A small motor turns the magnets of a hotplate stirrer. It hangs from this bracket, under the housing's warm deck. Datum: motor axis, x toward one housing boss, z = 0 at the bosses' lower ends.

- Two housing bosses at (±41, 0), with pilots for 2.9 mm screws driven from below.
- Motor below the bracket: 36 mm across, 12 mm spigot, two M3 threads at (±12, 0). With its rotor it weighs about 0.24 kg and runs at up to 1,500 rpm.
- The deck is at z = 8.3. A circuit board lies at z = -4.2 under the +x end.
- A sensor 5.5 mm across stands at (38, 22).
- Tie points for a mains lead near the -x end and a probe lead near (28, 7), to keep both off the rotor. Their insulation must not be cut.
- The magnets have their own yoke, so magnetic metal is allowed.
- Quantity: 20,000 a year.

The bracket spans 82 mm between two bosses and must hold a spinning motor steady in a low space. A progressive die makes it from 1.2 mm galvanised steel, which is stiff, cheap and protected against damp.

Both long edges are bent into lips, 6 mm high overall. They make the strip about 20 times as stiff in bending as a flat one of the same width. They point up, where the deck leaves 3.5 mm above them; below, the circuit board is only 3 mm away. At 32 mm wide the bracket passes the sensor with 3 mm to spare.

A 12.2 mm hole centres the motor on its spigot, so the 3.4 mm screw holes beside it need only clear their M3 screws. Two 3.2 mm holes take the boss screws. Three slots of 7 x 2 mm take the cable ties, and the part is tumbled so that no sharp edge cuts the leads. At the -x end the tie closes round the 3 mm of steel between its slot and the strip's end. The slot at (28, 7) has no such edge near it: the strip's end is 22 mm away, past the boss, so with this slot alone the probe lead couldn't be tied down snugly. A second slot therefore lies beside it at (33, 7), and the tie closes round the 3 mm of steel between the two.

The part in OpenSCAD (millimetres):

```openscad
// Motor bracket. Here z = 0 is its lower face, 1.2 mm below the bosses' lower ends.

$fn = 96;

MOTOR_PCD = 24;
MOTOR_SPIGOT = 12;
BRACKET_L = 102;
BRACKET_W = 32;
BRACKET_T = 1.2;
BRACKET_LIP = 6;
BRACKET_SCREWS = [[-41, 0], [41, 0]];
TIE_SLOT = [7, 2];
TIE_SLOTS = [[-47, 0], [28, 7], [33, 7]];  // the last two are a pair: one tie closes round the steel between them
BOARD_HOLE = 3.2;
BRACKET_HOLES = [
    [[0, 0], MOTOR_SPIGOT + 0.2],
    for (s = [-1, 1]) [[s * MOTOR_PCD / 2, 0], 3.4],
    for (p = BRACKET_SCREWS) [p, BOARD_HOLE]
];
eps = 0.01;

module section() {
    difference() {
        hull() {
            for (s = [-1, 1])
                translate([s * (BRACKET_W / 2 - 2 * BRACKET_T), 2 * BRACKET_T])
                    circle(r = 2 * BRACKET_T);
            translate([-BRACKET_W / 2, 2 * BRACKET_T])
                square([BRACKET_W, BRACKET_LIP - 2 * BRACKET_T]);
        }
        translate([0, BRACKET_T + BRACKET_LIP])
            offset(r = BRACKET_T)
                square([BRACKET_W - 4 * BRACKET_T, 2 * BRACKET_LIP - 2 * BRACKET_T], center = true);
    }
}

module tie_slot() {
    hull()
        for (s = [-1, 1])
            translate([0, s * (TIE_SLOT[0] - TIE_SLOT[1]) / 2])
                circle(d = TIE_SLOT[1]);
}

module bracket() {
    difference() {
        rotate([90, 0, 90])
            linear_extrude(BRACKET_L, center = true)
                section();
        translate([0, 0, -eps])
            linear_extrude(BRACKET_T + 2 * eps) {
                for (hole = BRACKET_HOLES)
                    translate(hole[0])
                        circle(d = hole[1]);
                for (at = TIE_SLOTS)
                    translate(at)
                        tie_slot();
            }
    }
}

bracket();
```
